Two L-shaped stops, one on each side of a robot cell's deck, tell the truck driver where a pallet belongs. This part is the leg that runs out from the deck. Distances out are from the deck's side edge, heights from the floor.

- It is carried by a steel stub, 38.1 mm wide and 127 mm high, that reaches 185 mm out. The stub's top is at 177.3 mm, and its back face is 2.7 mm inside the deck's end.
- M10 threads in the stub: two in its top, 55 and 130 mm out; four in its back, 27.5 and 162.5 mm out, at heights of 73.1 and 109.1 mm.
- The second leg, 50.8 mm wide and 177.8 mm high, is welded on at a square corner. Its outer face is 872 mm out.
- Apart from bolt heads, nothing of this leg may stand above the deck's 180 mm or behind its end. Two things are welded on later: a cable tube on its top, and on its back, 780 mm out, a bracket for a foot that is bolted to the floor.
- A pallet pushes with 2 kN, up to 805 mm out.
- Wet cleaning; 80 a year, half for each side.

A stub that has to go inside calls for a tube. I take stainless 304 box tube, 50.8 × 177.8 × 2.7 mm, the same section as the other leg, sawn at 45° so that the two meet in a clean mitre.

I count on no help from the foot. The worst bending in the tube is then at the outer pair of back bolts: 2 kN × 642 mm = 1.28 kN m. Less the two holes there, the section modulus is about 20,000 mm³, so that is 64 MPa, and the thin wall is enough in bending. How it stands the pull of the bolts is to be tested.

The bore is 45.4 mm wide, 7.3 mm more than the stub. The bolts draw the back wall and the top onto the stub, and the spare room lies on the free side. All holes are 13 mm for M10, so the guide can keep its place when the stub is welded on a little too far in or out. They can't set the guide square or flush with the deck: it follows the stub's back and top, so the stub must be welded on square, and no higher or further back than the brief has it.

The two top holes go through the bottom wall as well. Turned over, the same beam then fits the other side of the deck, and one drilling job makes all 80.

The part in build123d (millimetres):

```python
"""Guide beam.

The origin is where the middle lines of the two legs cross: 846.6 out from the deck's side edge,
91.1 above the floor and 25.4 inside the deck's end. x points out, y to the back and z up.
GUIDE_X, GUIDE_BOLT_XS and the middle of STUB_BOLTS count from the deck's middle, 320 inside its side edge.
"""

from build123d import *

DECK_W = 640
DECK_FAR = 700
RAIL_W = 38.1
GUIDE_W = 50.8
GUIDE_H = 177.8
GUIDE_WALL = 2.7
GUIDE_X = 1192
GUIDE_BOLT_XS = (375, 450)
STUB_Y = DECK_FAR - GUIDE_WALL - RAIL_W / 2
STUB_BOLTS, GUIDE_HOLE = (135, 36, 415), 13  # four bolts draw the guide's back wall onto its stub: their spans and their middle
BEAM_Y = DECK_FAR - GUIDE_W / 2


def corners(a, b, x=0, y=0):
    return [(x + i * a / 2, y + j * b / 2) for i, j in ((-1, -1), (1, -1), (1, 1), (-1, 1))]


def level(z, plane=Plane.XY):
    return plane.offset(z)


def holes(face, points, d, depth):
    with BuildSketch(face) as sketch:
        with Locations(*points):
            Circle(d / 2)
    extrude(sketch.sketch, -depth, mode=Mode.SUBTRACT)


def box_tube(plane, w, h, wall, length):
    with BuildSketch(plane) as sketch:
        RectangleRounded(w, h, 2 * wall)
        RectangleRounded(w - 2 * wall, h - 2 * wall, wall, mode=Mode.SUBTRACT)
    extrude(sketch.sketch, length)


def guide_tube(length):
    """Runs along -x from the mitred corner."""
    box_tube(level(-length, Plane.YZ), GUIDE_W, GUIDE_H, GUIDE_WALL, length + GUIDE_W)
    split(bisect_by=Plane((0, 0, 0), z_dir=(-1, 1, 0)))


CORNER_X = GUIDE_X - GUIDE_W / 2
BEAM_L = CORNER_X - DECK_W / 2

with BuildPart() as beam:
    guide_tube(BEAM_L)
    holes(level(GUIDE_H / 2), [(x - CORNER_X, STUB_Y - BEAM_Y) for x in GUIDE_BOLT_XS], GUIDE_HOLE, GUIDE_H)
    holes(level(GUIDE_WALL - GUIDE_W / 2, Plane.XZ), [(x - CORNER_X, z) for x, z in corners(*STUB_BOLTS)], GUIDE_HOLE, GUIDE_WALL)

result = beam.part
```
